The roller bed of a conveyor is raised by a rocker shaft, which swings 11.5 degrees each way. This part is the arm on that shaft. An air cylinder's eye pushes on it, or a link rod's eye that drives a second shaft.

- Shaft: plain steel tube, 42.4 mm outside, with a free end for fitting the arm.
- Eye: its axis is 100 mm from the shaft's axis and parallel to it. It turns on a shoulder screw with an M12 thread, 18 mm long, which this part must hold.
- The eye is 15 mm thick and runs beside the arm with 0.5 mm of play.
- Force: up to 3.5 kN at the eye, square to the arm, in both directions. If the bed jams, the link rod adds up to 3.7 kN along the arm.

Each machine has three, so 180 a year.

The arm is a flat plate with one large hole and one thread, so it is laser-cut from 15 mm S355 and then tapped. Fifteen millimetres give the M12 thread more than its own diameter in length.

Around the shaft the plate has a radius of 32 mm, around the screw 20 mm, and straight flanks join the two. Depth is greatest where the bending is. Just outside the hub, 32 mm from the shaft's axis, the moment is 3.5 kN x 68 mm = 0.24 kN m on a section 57 mm deep: about 30 MPa, plus 4 MPa from the force along the arm. That force also bends the plate sideways, as the middle of the eye lies 15.5 mm from the middle of the plate: 3.7 kN x 15.5 mm = 57 N m, or 27 MPa. The sum, about 61 MPa, is far below the 355 MPa at which S355 yields. The eye's offset adds some twist, which the thick plate takes too.

The shaft hole needs play, so that the arm can slide along the tube to its place and be turned to its angle before welding. Ordinary tube of this size may be 0.5 mm over, or 42.9 mm, and wouldn't go into a hole of 42.8 mm. So the hole is 43.2 mm, which leaves the thickest tube 0.3 mm of play. A ring of 10.4 mm remains round it.

CAD program (CadQuery, mm):

```python
"""Rocker lever."""

import math
import cadquery as cq

TUBE_PLAY = 0.8  # the tube may be 0.5 over its nominal size
SLEEVE_D = 42.4
LEVER_L = 100
LEVER_T = 15
LEVER_HUB_R = 32
LEVER_R = 20
SHOULDER_THREAD = (12, 18)

length = LEVER_L

lean = math.asin((LEVER_HUB_R - LEVER_R) / length)
root, tip = (
    (x + r * math.sin(lean), r * math.cos(lean)) for x, r in ((0, LEVER_HUB_R), (length, LEVER_R))
)
arm = (
    cq.Workplane("XY")
    .moveTo(*tip)
    .lineTo(*root)
    .threePointArc((-LEVER_HUB_R, 0), (root[0], -root[1]))
    .lineTo(tip[0], -tip[1])
    .threePointArc((length + LEVER_R, 0), tip)
    .close()
    .extrude(LEVER_T)
    .faces(">Z")
    .workplane(origin=(0, 0, LEVER_T))
    .hole(SLEEVE_D + TUBE_PLAY)
    .pushPoints([(length, 0)])
    .hole(SHOULDER_THREAD[0])
)

result = arm
```
